This is the main housing of a 40 W motor that bolts to the back of an 80 mm square gearhead, 5,000 a year. Its front face is the datum, positive rearwards. The gearhead offers a 40 mm register bore, 5.3 mm deep, an O-ring of 44 mm bore and 1.5 mm cord that seals against the front face, and four M5 bolts on a 94 mm circle, whose heads must bear 8 mm behind the face.

Inside go a 28 mm bearing from -1.8 to 6.2 and a 72 mm stator from 9.2 to 24.2. The stator has a tab 2.6 mm wide, reaching 37.2 mm from the axis, 20 degrees from the bottom. At 39.5 a rear cover, centred by a 72.34 mm spigot 2.5 mm long, closes the housing with four M3 screws, 21 and 36 mm off the centre lines. A 15.7 mm wide socket on a board rises through the top from 31.6 rearwards, under a cover with M3 screws 22.6 mm apart at 28.9. Peak torque is 0.35 Nm. The stator must shed its heat here.

The shape is a deep cup with lugs and openings, so at this volume it is die cast in A380, which also carries heat from the stator. The working faces are cut afterwards: the front face, on which the O-ring seals, the 40 mm spigot, bearing seat, 72 mm stator seat and 72.4 mm mouth are turned.

The flange is a full 80 mm square, 8 mm thick. Behind it the corners are cut back so that the bolt heads reach their seats, with about 3 mm of wall left round the bore. The lobes beside the cuts would be thick lumps, so each is cored from the front, and also from the rear where no cover screw sits.

A cast groove, 2.9 mm wide, takes the stator's tab 20 degrees from the bottom, where the square outside leaves more wall than at the middle. The 16.6 mm window is open to the rear, so board and socket slide in as one. The outside has 0.75 degrees of draft.

The part in CadQuery (millimetres):

```python
"""Motor body. z = 0 is its front face, with z to the rear and y up.

Names that end in _X are places measured from the gearhead's own mounting face, 65.8 in front of z = 0.
"""

import math
import cadquery as cq

FRAME = 80
BOLT_CIRCLE = 94
BOLT_HOLE = 5.5
M3 = 3
LEAD_IN = 0.5
SPIGOT_PLAY = 0.06
CORE_DRAFT = 3
CAST_FILLET = 0.6
COVER_LENGTH = 12
HOUSING_X = COVER_LENGTH
HOUSING_LENGTH = 48.5
ADAPTER_X, ADAPTER_THICK = HOUSING_X + HOUSING_LENGTH, 5.3
MOTOR_X = ADAPTER_X + ADAPTER_THICK
MOTOR_FLANGE, MOTOR_CORNER, MOTOR_EDGE, BODY_LENGTH, BODY_DRAFT = 8, 4, 0.6, 39.5, 0.75
FLAT_HALF, LOBE_CHAMFER, NOTCH_CORNER, NOTCH_RADIUS = 23.6, 1.5, 27.2, 5
GROOVES, GROOVE_WIDTH, GROOVE_DEPTH = (9.8, 13.4, 17), 1.4, 0.5
MOTOR_SPIGOT_D, MOTOR_SPIGOT_HEIGHT, MOTOR_LIP_BORE = 40, 3, 24
MOTOR_FLOOR, MOTOR_HUB_D, MOTOR_HUB_END, MOTOR_CAST_BORE = 3.5, 35, 6.5, 69.6
MOTOR_MOUTH_D = 72.4
LOBE_CORE, LOBE_CORE_DRAFT, FRONT_CORE, REAR_CORE = (20.3, 35.3), 2, (6, 22), (5, 15)  # diameter and depth of the lobes' cored holes
FRONT_BEARING, FRONT_BEARING_X = (12, 28, 8), 64  # 6001-2RS, whose seals keep the grease off the windings
REAR_SCREW = (-21, 36)
REAR_THREAD_DEPTH = 8
WINDOW_X, WINDOW_WIDTH, WINDOW_CORNER, WINDOW_DEPTH = 95.6, 16.6, 3.3, 5.2  # open to the rear, for the board's tongue and the socket
STATOR_X = 75
STATOR_D = 72
LAMINATIONS = 30
LAMINATION_THICK = 0.5
STACK = LAMINATIONS * LAMINATION_THICK
STACK_GROOVE = (2.9, 37.5)
TAB_TURN = 20  # from the bottom, where the body's wall is thick
HOOD_X = 94.7
HOOD_SCREW = 11.3


def polar(r, angle):
    return r * math.cos(math.radians(angle)), r * math.sin(math.radians(angle))


def turned_by(point, angle):
    c, s = polar(1, angle)
    return point[0] * c - point[1] * s, point[0] * s + point[1] * c


def mirrored(point):
    """A point and its three mirror images."""
    return [(sx * point[0], sy * point[1]) for sx, sy in ((1, 1), (-1, 1), (-1, -1), (1, -1))]


def lean(height, angle):
    """How far a drafted wall moves over its height."""
    return height * math.tan(math.radians(angle))


BOLTS = [polar(BOLT_CIRCLE / 2, 45 + 90 * k) for k in range(4)]
REAR_SCREWS = [turned_by(REAR_SCREW, 90 * k) for k in range(4)]
FRONT_CORES = mirrored(LOBE_CORE) + mirrored(LOBE_CORE[::-1])
REAR_CORES = [turned_by(LOBE_CORE, 90 * k) for k in range(4)]
HOOD_TOP = FRAME / 2 - lean(HOOD_X - MOTOR_X, BODY_DRAFT)
HOOD_SCREWS = [(0, way * HOOD_SCREW) for way in (1, -1)]


def chamfered(points):
    """(r, z) corners; a third number chamfers that corner."""
    out = []
    for k, (r, z, *size) in enumerate(points):
        if not size:
            out.append((r, z))
            continue
        for other in (points[k - 1], points[(k + 1) % len(points)]):
            share = size[0] / math.dist((r, z), other[:2])
            out.append((r + (other[0] - r) * share, z + (other[1] - z) * share))
    return out


def turned(points):
    """A turned piece, from its half section."""
    return cq.Workplane("XZ").polyline(chamfered(points)).close().revolve(360, (0, 0, 0), (0, 1, 0))


def outline(points, z):
    """A polygon at height z; a third number rounds that corner."""
    wire = cq.Wire.makePolygon([cq.Vector(p[0], p[1], z) for p in points], close=True)
    for x, y, radius in (p for p in points if len(p) == 3):
        corner = min(wire.Vertices(), key=lambda v: (v.Center() - cq.Vector(x, y, z)).Length)
        wire = wire.fillet2D(radius, [corner])
    return wire


def rounded_rect(width, height, radius):
    return cq.Sketch().rect(width, height).vertices().fillet(radius)


def placed(tool, places):
    """Copies of a tool at points or locations."""
    shape = tool.val()
    return cq.Workplane("XY").pushPoints(places).eachpoint(lambda loc: shape.moved(loc), True)


def drill_point(d, angle=140):
    return d / 2 / math.tan(math.radians(angle / 2))


def tap_tool(d, pitch, thread, depth):
    """A blind tapped hole that runs from z = 0 toward +z."""
    core = d - pitch
    return turned([(0, 0), (d / 2 + 0.05 * d, 0), (d / 2, 0.05 * d), (d / 2, thread), (core / 2, thread), (core / 2, depth), (0, depth + drill_point(core))])


def upside_down(points, z):
    return [cq.Location((*p, z), (180, 0, 0)) for p in points]


def corner_notch(inset, z):
    """What is cut from one corner of the motor's square; inset is the draft that has built up at z."""
    half, flat, far = FRAME / 2 - inset, FLAT_HALF - 0.4 * inset, FRAME / 2 + 2
    edge, start, corner = (flat + LOBE_CHAMFER - 0.2 * inset, half - LOBE_CHAMFER + 0.2 * inset), (flat + half - far, far), NOTCH_CORNER - 0.85 * inset
    return outline([start, edge, (corner, corner, NOTCH_RADIUS + inset), edge[::-1], start[::-1], (far, far)], z)


def motor_skin(rear=BODY_LENGTH):
    """The outside of the motor body: flange, cut-back corners and grooves. z = 0 is the flange's face."""
    inset = lambda z: lean(z, BODY_DRAFT)
    skin = cq.Workplane("XY").placeSketch(rounded_rect(FRAME, FRAME, MOTOR_CORNER)).extrude(rear, taper=BODY_DRAFT)
    notch = cq.Workplane(obj=cq.Solid.makeLoft([corner_notch(inset(z), z) for z in (MOTOR_FLANGE, rear + 1)], True))
    skin = skin.cut(placed(notch, [cq.Location((0, 0, 0), (0, 0, 90 * k)) for k in range(4)]))
    side, floor = FRAME / 2 - inset(MOTOR_FLANGE), GROOVE_WIDTH / 2 - GROOVE_DEPTH
    vee = []
    for z in (MOTOR_FLANGE, rear + 1):
        shift = inset(z) - inset(MOTOR_FLANGE)
        bottom, top = side - GROOVE_DEPTH - shift, side + GROOVE_DEPTH - shift
        narrow, wide = floor + shift / 2, floor + 2 * GROOVE_DEPTH + shift / 2
        vee.append(outline([(bottom, -narrow), (top, -wide), (top, wide), (bottom, narrow)], z))
    groove = cq.Workplane(obj=cq.Solid.makeLoft(vee, True))
    return skin.cut(placed(groove, [cq.Location((0, way * height, 0), (0, 0, turn)) for turn in (0, 180) for height in GROOVES for way in (1, -1)]))


SEAT_START = STATOR_X - MOTOR_X
SEAT_END = SEAT_START + STACK + 1
MOTOR_FLOOR_R = MOTOR_CAST_BORE / 2 - lean(SEAT_START - MOTOR_FLOOR, CORE_DRAFT)
MOTOR_HUB_ROOT_R = MOTOR_HUB_D / 2 + lean(MOTOR_HUB_END - MOTOR_FLOOR, 10)


def lobe_core_tool(size):
    """A cored hole from z = 0 toward +z."""
    d, depth = size
    return cq.Workplane("XY").circle(d / 2).extrude(depth, taper=LOBE_CORE_DRAFT).faces(">Z").edges().fillet(1)


def stack_groove_tool():
    """The cast groove in the bore for the stator's tab."""
    return (
        cq.Workplane("XY", origin=(STACK_GROOVE[1] - 2, 0, SEAT_START))
        .placeSketch(rounded_rect(4, STACK_GROOVE[0], CAST_FILLET))
        .extrude(BODY_LENGTH - SEAT_START, taper=-BODY_DRAFT)
        .rotate((0, 0, 0), (0, 0, 1), TAB_TURN - 90)
    )


spigot, seat, lip, mouth = (MOTOR_SPIGOT_D - SPIGOT_PLAY) / 2, FRONT_BEARING[1] / 2, FRONT_BEARING_X - MOTOR_X, MOTOR_MOUTH_D / 2
body = (
    motor_skin()
    .faces("<Z").edges().chamfer(MOTOR_EDGE)
    .union(turned([(0, 0), (0, -MOTOR_SPIGOT_HEIGHT), (spigot, -MOTOR_SPIGOT_HEIGHT, LEAD_IN), (spigot, 0)]))
    .cut(placed(lobe_core_tool(FRONT_CORE), FRONT_CORES))
    .cut(placed(lobe_core_tool(REAR_CORE), upside_down(REAR_CORES, BODY_LENGTH)))
)
# Bearing seat, cast floor, stator seat and mouth
body = body.cut(turned([
    (0, -MOTOR_SPIGOT_HEIGHT), (MOTOR_LIP_BORE / 2, -MOTOR_SPIGOT_HEIGHT), (MOTOR_LIP_BORE / 2, lip), (seat, lip), (seat, MOTOR_HUB_END, LEAD_IN), (MOTOR_HUB_D / 2, MOTOR_HUB_END),
    (MOTOR_HUB_ROOT_R, MOTOR_FLOOR, 0.8), (MOTOR_FLOOR_R, MOTOR_FLOOR, 1), (MOTOR_CAST_BORE / 2, SEAT_START), (STATOR_D / 2, SEAT_START), (STATOR_D / 2, SEAT_END), (mouth, SEAT_END + 1),
    (mouth, BODY_LENGTH - LEAD_IN), (mouth + LEAD_IN, BODY_LENGTH), (0, BODY_LENGTH),
]))
body = (
    body.cut(stack_groove_tool())
    .cut(cq.Workplane("XY").pushPoints(BOLTS).circle(BOLT_HOLE / 2).extrude(BODY_LENGTH))
    .cut(placed(tap_tool(M3, 0.5, REAR_THREAD_DEPTH, REAR_THREAD_DEPTH + 2), upside_down(REAR_SCREWS, BODY_LENGTH)))
)
# The socket's window and the cable cover's tapped holes, square to the drafted top
top = cq.Plane(origin=(0, HOOD_TOP, HOOD_X - MOTOR_X), xDir=(0, *polar(1, 90 + BODY_DRAFT)), normal=(0, *polar(1, BODY_DRAFT)))
window = (
    cq.Workplane(top)
    .pushPoints([(WINDOW_X - HOOD_X + BODY_LENGTH / 2, 0)])
    .placeSketch(rounded_rect(BODY_LENGTH, WINDOW_WIDTH, WINDOW_CORNER))
    .extrude(2 * WINDOW_DEPTH, both=True)
)
hood_holes = cq.Workplane(top).pushPoints(HOOD_SCREWS).circle(M3 / 2).extrude(2 * WINDOW_DEPTH, both=True)
body = body.cut(window).cut(hood_holes)

result = body
```
